Wanted: a swinging knife for a rotary mower that cuts a 550 mm circle at 3,000 rpm. Two hang under a carrier, on opposite sides.

Distances are from the blade's axis.
- Pivot: a bolt journal at 165 mm, 22 mm in diameter and 4.5 mm long between the carrier and a 34 mm head. The knife must turn freely on it.
- Deck skirt: inner face at 281 mm.
- Bolt heads under the carrier's centre reach out to 40 mm. The knife must clear them when a stone folds it inward.

It meets grass, brush, stones and stumps. It must take its own centrifugal pull and be easy to resharpen. Crews would like a second edge before they have to. Production needs 1,000 a year, before spares.

A flat 4 mm blade leaves 0.5 mm of play on the journal. It is 50 mm wide and reaches 109 mm beyond the pivot, which puts its corners on the 550 mm circle. Folded right in, they stay 53 mm from the axis, 13 mm clear of the bolt heads.

The knife weighs about 0.17 kg, with its centre of mass at 211 mm. At 314 rad/s it pulls 3.6 kN. Beside the 22.4 mm hole, 27.6 × 4 mm of steel carries this at 33 MPa. Stone strikes are the harder duty, so the steel is 42CrMo4, hardened and tempered.

The blank is laser cut. Both long sides are then ground at 28° over the outer 79 mm, down to a 0.4 mm land. When one edge is dull, the knife is turned over and the other leads. The cut then lies 3.6 mm higher.

Each bevel runs out toward the pivot in a 4 mm radius, ground with it by the wheel's rounded corner. A square end would leave a wall up to 3.6 mm high with a sharp inside corner, where stone strikes can start a crack and break the knife. The radius starts 30 mm from the pivot and leaves 75 mm of full edge. Resharpening must keep it.

The part in build123d (millimetres):

```python
"""Knife. The origin is on the pivot's axis, not the blade's, in the lower face; +x runs out to the tip."""

import math
from build123d import *

SIDES = (1, -1)  # left, right
BEAM_T = 4
CUT_R = 275
KNIFE_PIVOT_R = 165
KNIFE_W = 50
KNIFE_BEVEL = 28
KNIFE_EDGE, KNIFE_LAND, KNIFE_RUNOUT_R = 30, 0.4, 4  # the radius exceeds the bevel's depth, so that no square wall is left
KNIFE_JOURNAL = (22, BEAM_T + 0.5)


def corner_arcs(points, closed):
    """For each corner (u, v, radius) the start, middle and end of its rounding, and the centre."""
    out = []
    for k, point in enumerate(points):
        here = Vector(point[:2])
        if len(point) < 3 or not point[2] or not closed and k in (0, len(points) - 1):
            out.append((here, None, here, None))
            continue
        back, on = ((Vector(points[(k + step) % len(points)][:2]) - here).normalized() for step in (-1, 1))
        half, inward = math.acos(back.dot(on)) / 2, (back + on).normalized()
        leg, centre = point[2] / math.tan(half), here + inward * point[2] / math.sin(half)
        out.append((here + back * leg, centre - inward * point[2], here + on * leg, centre))
    return out


def rounded_face(points):
    arcs, edges = corner_arcs(points, True), []
    for (start, middle, end, _), following in zip(arcs, arcs[1:] + arcs[:1]):
        if middle is not None:
            edges.append(Edge.make_three_point_arc(start, middle, end))
        if (following[0] - end).length > 1e-6:
            edges.append(Edge.make_line(end, following[0]))
    face = Face(Wire(edges))
    return face if face.normal_at().Z > 0 else -face


def knife_tip():
    return round(math.sqrt(CUT_R ** 2 - (KNIFE_W / 2) ** 2)) - KNIFE_PIVOT_R


def knife_blank():
    half, tip = KNIFE_W / 2, knife_tip()
    with BuildPart() as blank:
        with BuildSketch():
            add(rounded_face([(-half, -half, half), (tip, -half), (tip, half), (-half, half, half)]))
            Circle(KNIFE_JOURNAL[0] / 2 + 0.2, mode=Mode.SUBTRACT)
        extrude(amount=BEAM_T)
    return blank.part


half, lean, beyond = KNIFE_W / 2, math.radians(KNIFE_BEVEL), 2 * knife_tip()
with BuildPart() as knife:
    add(knife_blank())
    for hand in SIDES:  # the grinding wheel's profile, passed across each bevel
        with BuildSketch(Plane((0, hand * half, KNIFE_LAND), x_dir=(1, 0, 0), z_dir=(0, -math.cos(lean), hand * math.sin(lean)))):
            add(rounded_face([(KNIFE_EDGE, 0, KNIFE_RUNOUT_R), (beyond, 0), (beyond, 2 * BEAM_T), (KNIFE_EDGE, 2 * BEAM_T)]))
        extrude(amount=half, both=True, mode=Mode.SUBTRACT)

result = knife.part
```
